- Backs up a 1.5 mm box wall that carries a snap-action switch mechanism.
- Datum: the handle shaft's axis on the wall's inner face; x towards the line end, y towards the box's back.
- It holds the shaft's bush, 22 mm, at 0, 0; a stop post with an 8 mm spigot at 6.3, -22.1; and a 22 mm spring post at -135, 0.
- It also holds four studs with 8 mm spigots at 117.2, -13.4; -30, -54; 0.1, -66; and 140.6, -40.7.
- Turning plates begin 5.6 mm above the wall. The box ends at y = -79.
- A 16 mm spring runs from the spring post towards the shaft and swings 11.6 degrees either way. Its underside is 2.5 mm above the wall, and its 20 mm end washer hangs lower still.
- Loads: spring thrust up to 335 N; 21 Nm / 23 mm = 910 N on the stop post from a heave; a snap blow estimated at 8 kN.
- 8,000 operations, 1,500 pieces a year.

A 1.5 mm wall would flex under the spring and the blows, and the pivots would move apart. This plate ties them together.

**Thickness.** 5 mm makes it (5/1.5)³ = 37 times as stiff as the wall and still leaves 0.6 mm under the turning plates.

**Material and process.** S355, laser-cut flat, then welded to the wall. All the holes come from one cut, so the pivots' spacing doesn't depend on a jig. They have 0.2 mm of play on their spigots.

**Outline.** The plate is broad round the shaft and the stop post, where the blows arrive, and narrows to arms for the distant studs and the spring post. The spring dips below the plate's top face, so a straight arm to its post would foul it. The arm therefore runs on the cover side of the spring's sweep, about 17 mm wide. It ends in a hollow that fits part of the post's side and is welded there.

Corners are rounded to 5 mm. How the stop post's weld stands the 8 kN is to be tested.

The part in build123d (millimetres):

```python
"""Frame. Takes the spring's thrust and the blows of the snap action, which the wall alone is too thin for."""

from math import atan2, cos, degrees, radians, sin
from build123d import *

PLATE = 3
AXIS_X, AXIS_Z = -214, 45  # the handle shaft's axis, from the box's line end and from its back
SHAFT = Vector(AXIS_X, -AXIS_Z)
PLAY = 0.2
BUSH_D = 22
FRAME_T = 5
FRAME = [(-34, 22), (22, 22), (129, -3), (151, -39), (142, -52), (112, -26), (36, -30), (10, -77), (-14, -77), (-43, -62), (-52, -45),
         (-146, -27), (-146, -9), (-135, 0), (-126, -14), (-34, -31)]
STOP_R = 23
STOP_ANGLE = 286
SPIGOT_D = 8
POST_AT = Vector(-135, 0)
POST_D = 22
PAWL_AT = Vector(-30, -54)
PAWL_EYE = Vector(0, -12)
HUB = Vector(-66.5, 113.5)
LEVER_Z = -28
ROCKER_R = 118
LATCH_STOP = Vector(8, 17.5)
LATCH_EYE = Vector(14, -12)


def polar(r, angle):
    return Vector(r * cos(radians(angle)), r * sin(radians(angle)))


def heading(v):
    return degrees(atan2(v.Y, v.X))


RETURN_SPAN = (LATCH_STOP - LATCH_EYE).length
LEVER_X = LEVER_Z + PLATE / 2
LINK_LINE = heading(Vector(LEVER_X, HUB.X) - SHAFT)
ROCKER_AT = polar(ROCKER_R, LINK_LINE)
ROCKER_EYE, ROCKER_PULL = polar(15, -105), -25
STUDS = [ROCKER_AT, PAWL_AT, PAWL_AT + PAWL_EYE + Vector(RETURN_SPAN, 0), ROCKER_AT + ROCKER_EYE + polar(RETURN_SPAN, ROCKER_PULL)]


def outline(*points):
    with BuildSketch() as area:
        with BuildLine():
            Polyline(*points, close=True)
        make_face()
    return area.sketch


with BuildPart() as frame:
    with BuildSketch() as shape:
        add(outline(*FRAME))
        fillet(shape.vertices(), FRAME_T)
    extrude(amount=FRAME_T)
    Hole((BUSH_D + PLAY) / 2)
    with Locations(polar(STOP_R, STOP_ANGLE), *STUDS):
        Hole((SPIGOT_D + PLAY) / 2)
    with Locations(POST_AT):
        Hole((POST_D + PLAY) / 2)

result = frame.part
```
